- Holds two cameras that measure a ball's distance together, on the front of an aluminium robot body. Their aim at each other must not drift with sun, damp or knocks. 2,000 a year.
- Datum: the body's front face at lens height; x from the middle, y rearward, z up.
- Lenses at x = ±226, z = 0, looking forward.
- Body: half width 161, vertical corners of radius 14. Front face: a 5.1 hole at x = −120 and a slot 7 x 5.1 at x = 120. Sides: M4 threads at y = 33, z = −44 and −58.
- Above the bar, a plastic band stands 3 proud of the body all round; its lower edge is at z = 17.
- Camera leads enter the body through 20 mm windows in its front corners, at z = 0, and must stay hidden.
- Camera boards 33 square, M2 on a 28 square; lens 14 in diameter, its tip 12.2 ahead of the board.
- In front, a window ring of 51, screwed from behind at 22 either side of the lens. Behind, a cover with M3 at 30 above and below.
- Tennis balls of 20 m/s may hit it.

Separate pods would each follow their own patch of sheet, so both pods and the bar between them are one piece. Aluminium takes up no water and grows with the body: 20 K lengthens the 240 mm between the pegs by 0.11 mm on both sides of the joint. A plastic bar would grow several times as much and bow.

A plain strip between the body's corners, 3 thick and 33 high, would not free the pods from the sheet: 18 N mm bends it by 1 mrad, while a leg 4.5 thick takes some 1400 N mm. The pods would turn toward each other or apart with the body's sides, and 1 mrad puts a ball at 10 m wrong by 0.2 m. So the bar is a channel there, 13 deep and open to the rear, with a web of 3 and flanges of 3.4, which is some 30 times as stiff and runs on into the arms; and the legs are 2.5 thick, which makes them some six times as soft. The channel stands 13 ahead of the body's front, so the pegs stand on bosses 10 high on its web. Its front edge lies 77 degrees off the lenses' axes, out of their view. Even so, the pods will turn about a quarter as far as the body's sides do, so the first bar's aim must be measured on the body in the sun.

Two deep pods, hollow arms and two legs in one piece call for die casting, in A380. One core forms pods, arms and channel from the rear, so the leads run inside without a separate duct. Walls are about 2, and 3 where the bar crosses the body's front; pods are 78 in diameter and 47 deep, which leaves room round board and screw posts. The cover posts run on 7 forward of the pod's floor, to the bottom of the groove round it: feet on the floor itself would overhang its rounded edge by 1.1, and the core could not leave.

Two cast pegs place the bar. Legs 2.5 thick reach down the body's sides to the screws, so none shows in front. At the rear the arms are 33 high, which leaves a gap of 0.5 to the band above them; at 34 they would touch it. The covers' designer is asked to make them 33 high over the arms too. All screw holes are drilled after casting; those for camera boards and covers are tapped.

CAD program (FreeCAD, mm):

```python
"""Camera bar. The origin lies midway between the lenses in the plane of the pods' front, 7 ahead of the body's front face; x is the brief's, y points down and z to the rear."""

import math
import FreeCAD as App
import Part
from FreeCAD import Vector

CLEAR = {3: 3.4, 4: 4.5, 5: 5.5}  # ISO 273, medium
PITCH = {2: 0.4, 3: 0.5, 4: 0.7, 5: 0.8}
BODY_X = 161
BODY_HALF = 145
BODY_Y = 5
BODY_R = 14
FRONT_Y = BODY_Y - BODY_HALF
POST_Y = 112
BAR_SCREWS = (310, 324)
BAR_PEGS, BAR_PEG = 120, (5, 3)  # they locate the camera bar in the shell
EYE_X, EYE_Z, POD_FRONT, POD_D, POD_DEEP, POD_T = 226, 368, -147, 78, 47, 2
BAR_H, BAR_PROUD, ARM_BLEND, LEG_T, LEG_DEEP, LEG_Z = 33, 13, 8, 2.5, 15, 302
CHANNEL_X, CHANNEL_T, CHANNEL_END, PEG_BOSS = 175, 3, 12, 8  # half length, wall and sloping ends of the channel; the boss under each peg
RECESS_D, RECESS_DEEP, RECESS_T = 64, 8, 2.5
RING_BOSSES = 22
LENS_D = 14
CAMERA_PITCH = 28
CAMERA_POSTS = 10
COVER_SCREWS = 30
COVER_POSTS = 12
CAMERA_THREAD, COVER_THREAD, RING_HOLE, CORE_DRAFT = 6, 8, 2.4, 1.5
SIDES = (-1, 1)
X, Y, Z = Vector(1, 0, 0), Vector(0, 1, 0), Vector(0, 0, 1)


def polar(radius, angle):
    return radius * math.cos(math.radians(angle)), radius * math.sin(math.radians(angle))


def slope(angle):
    return math.tan(math.radians(angle))


def outline(corners, u=X, v=Y):
    """A face from corners (x, y) or (x, y, radius)."""
    points = [u * c[0] + v * c[1] for c in corners]
    count = len(points)
    arcs, ends = [], []
    for k, p in enumerate(points):
        radius = corners[k][2] if len(corners[k]) > 2 else 0
        if not radius:
            arcs.append(None)
            ends.append((p, p))
            continue
        back = (points[k - 1] - p).normalize()
        ahead = (points[(k + 1) % count] - p).normalize()
        half = back.getAngle(ahead) / 2
        start = p + back * (radius / math.tan(half))
        end = p + ahead * (radius / math.tan(half))
        middle = p + (back + ahead).normalize() * (radius / math.sin(half) - radius)
        arcs.append(Part.Arc(start, middle, end).toShape())
        ends.append((start, end))
    edges = []
    for k in range(count):
        if arcs[k]:
            edges.append(arcs[k])
        edges.append(Part.LineSegment(ends[k][1], ends[(k + 1) % count][0]).toShape())
    return Part.Face(Part.Wire(edges))


def turned(profile):
    """A solid of revolution about z from corners (radius, z)."""
    return outline(profile, X, Z).revolve(Vector(0, 0, 0), Z, 360)


def pin(d, z0, z1, draft=1, at=(0, 0)):
    """A boss or core pin of diameter d at z0 that narrows toward z1."""
    return Part.makeCone(d / 2, d / 2 - (z1 - z0) * slope(draft), z1 - z0, Vector(at[0], at[1], z0))


def circle_of(diameter, count, start=0):
    return [polar(diameter / 2, start + 360 * k / count) for k in range(count)]


def corners_of(size, middle=(0, 0)):
    return [(middle[0] + x * size[0] / 2, middle[1] + y * size[1] / 2) for x in SIDES for y in SIDES]


BAR_FACE, BODY_FACE = FRONT_Y - BAR_PROUD - POD_FRONT, FRONT_Y - POD_FRONT
ARM_FACE = BODY_FACE - CHANNEL_T
POD_FLOOR = RECESS_DEEP + RECESS_T
EYES = [Vector(x * EYE_X, 0, 0) for x in SIDES]


def arm(half, high, z0, draft=1):
    """A block across the bar from z0 to the pods' rear, where it has its full height."""
    less = (POD_DEEP - z0) * slope(draft)
    profile = outline([(-high / 2, POD_DEEP), (less - high / 2, z0), (high / 2 - less, z0), (high / 2, POD_DEEP)], Y, Z)
    return profile.translated(Vector(-half, 0, 0)).extrude(Vector(2 * half, 0, 0))


def channel(wall=0):
    """The stiff channel across the body's front, which runs on into the arms: its outside, or with the wall its inside."""
    block = arm(CHANNEL_X - wall * slope(22.5), BAR_H - 2 * wall, BAR_FACE + wall, CORE_DRAFT if wall else 1)
    ends = [e for e in block.Edges if e.BoundBox.XLength < 1 and e.BoundBox.ZMax < BODY_FACE]
    return block.makeChamfer(CHANNEL_END, ends)


def leg_outline(x, z, less=0):
    """A leg's section at height z, smaller by less all round."""
    middle = (x * (BODY_X + LEG_T / 2), (EYE_Z - LEG_Z) / 2)
    a, b = LEG_T / 2 - less, (EYE_Z - LEG_Z) / 2 - less
    corners = [(middle[0] + i * a, middle[1] + j * b, 1 - less) for i, j in ((-1, -1), (1, -1), (1, 1), (-1, 1))]
    return outline(corners).OuterWire.translated(Vector(0, 0, z))


def camera_bar_outside():
    r, less = POD_D / 2, POD_DEEP * slope(1)
    pod = turned([(0, 0), (r - less, 0, 3), (r, POD_DEEP), (0, POD_DEEP)])
    bar = arm(EYE_X, BAR_H, ARM_FACE).fuse([pod.translated(eye) for eye in EYES]).removeSplitter()
    blends = [e for e in bar.Edges if e.BoundBox.ZLength > POD_DEEP / 2 and abs(abs(e.CenterOfMass.y) - BAR_H / 2) < 1]
    bar = bar.makeFillet(ARM_BLEND, blends)
    bar = bar.fuse(channel()).removeSplitter()
    for x in SIDES:  # the legs that are screwed to the body's sides; they are thin, to yield when those sides turn
        leg = Part.makeLoft([leg_outline(x, POD_DEEP - LEG_DEEP, LEG_DEEP * slope(0.6)), leg_outline(x, POD_DEEP)], True, True)
        bar = bar.fuse(leg).removeSplitter()
    return bar


CAMERA_HOLES, COVER_HOLES, RING_HOLES = corners_of((CAMERA_PITCH,) * 2), circle_of(2 * COVER_SCREWS, 2, 90), circle_of(2 * RING_BOSSES, 2)
POD_THREADS = [(2, CAMERA_HOLES, POD_FLOOR + CAMERA_POSTS, CAMERA_THREAD), (3, COVER_HOLES, POD_FLOOR + COVER_POSTS, COVER_THREAD)]  # size, places, top and depth


def pod_recess():
    """What the front half of the die forms in a pod: the recess and the hole for the lens."""
    recess = turned([(0, 0), (RECESS_D / 2, 0), (RECESS_D / 2 - RECESS_DEEP * slope(3), RECESS_DEEP, 0.8), (0, RECESS_DEEP)])
    return recess.fuse(pin(LENS_D + 0.9, RECESS_DEEP, POD_FLOOR, 3)).removeSplitter()


def pod_room():
    r, wall, low = POD_D / 2 - POD_T, RECESS_D / 2 + POD_T, POD_T + 1.5
    room = turned([(0, POD_FLOOR), (wall - 0.8, POD_FLOOR, 0.8), (wall - 0.4, low, 0.8), (r - (POD_DEEP - low) * slope(CORE_DRAFT), low, 0.8), (r, POD_DEEP), (0, POD_DEEP)])
    for d, holes, top, _ in POD_THREADS:
        for at in holes:
            room = room.cut(pin(d + 4.5, low, top, 2, at))  # from the groove's bottom, so that no foot overhangs it
    return room


drilled = True

body = [(BODY_X, BODY_FACE, BODY_R), (BODY_X + 0.4, POD_DEEP), (-BODY_X - 0.4, POD_DEEP), (-BODY_X, BODY_FACE, BODY_R)]
bar = camera_bar_outside()

# the arms are hollow, for the camera leads
hollow = arm(EYE_X, BAR_H - 2 * POD_T, BODY_FACE, CORE_DRAFT).fuse(channel(CHANNEL_T)).removeSplitter()
for eye in EYES:
    hollow = hollow.cut(Part.makeCylinder(POD_D / 2 - 1, POD_FLOOR + 1, eye))
    hollow = hollow.cut(Part.makeCylinder(POD_D / 2 - 4, POD_DEEP, eye))
bar = bar.cut(hollow)
bar = bar.cut(outline(body, X, Z).translated(Vector(0, -BAR_H / 2, 0)).extrude(Vector(0, BAR_H, 0))).removeSplitter()

bar = bar.fuse([pin(PEG_BOSS, BAR_FACE + CHANNEL_T, BODY_FACE, at=(x * BAR_PEGS, 0)) for x in SIDES]).removeSplitter()  # bosses that carry the pegs
bar = bar.fuse([pin(BAR_PEG[0], BODY_FACE, BODY_FACE + BAR_PEG[1], at=(x * BAR_PEGS, 0)) for x in SIDES]).removeSplitter()

room, recess = pod_room(), pod_recess()
for eye in EYES:
    bar = bar.cut(room.translated(eye))
    bar = bar.cut(recess.translated(eye))

if drilled:
    for z in BAR_SCREWS:
        start = Vector(-BODY_X - LEG_T, EYE_Z - z, BODY_Y - POST_Y - POD_FRONT)
        bar = bar.cut(Part.makeCylinder(CLEAR[4] / 2, 2 * (BODY_X + LEG_T), start, X))
    for eye in EYES:
        for x, y in RING_HOLES:
            bar = bar.cut(Part.makeCylinder(RING_HOLE / 2, POD_FLOOR, eye + Vector(x, y, 0)))
        for d, holes, top, deep in POD_THREADS:
            core = deep + 3 * PITCH[d]
            for x, y in holes:
                bar = bar.cut(Part.makeCylinder(d / 2, deep, eye + Vector(x, y, top - deep)))
                bar = bar.cut(Part.makeCylinder((d - PITCH[d]) / 2, core, eye + Vector(x, y, top - core)))

result = bar.removeSplitter()
Part.show(result)
```
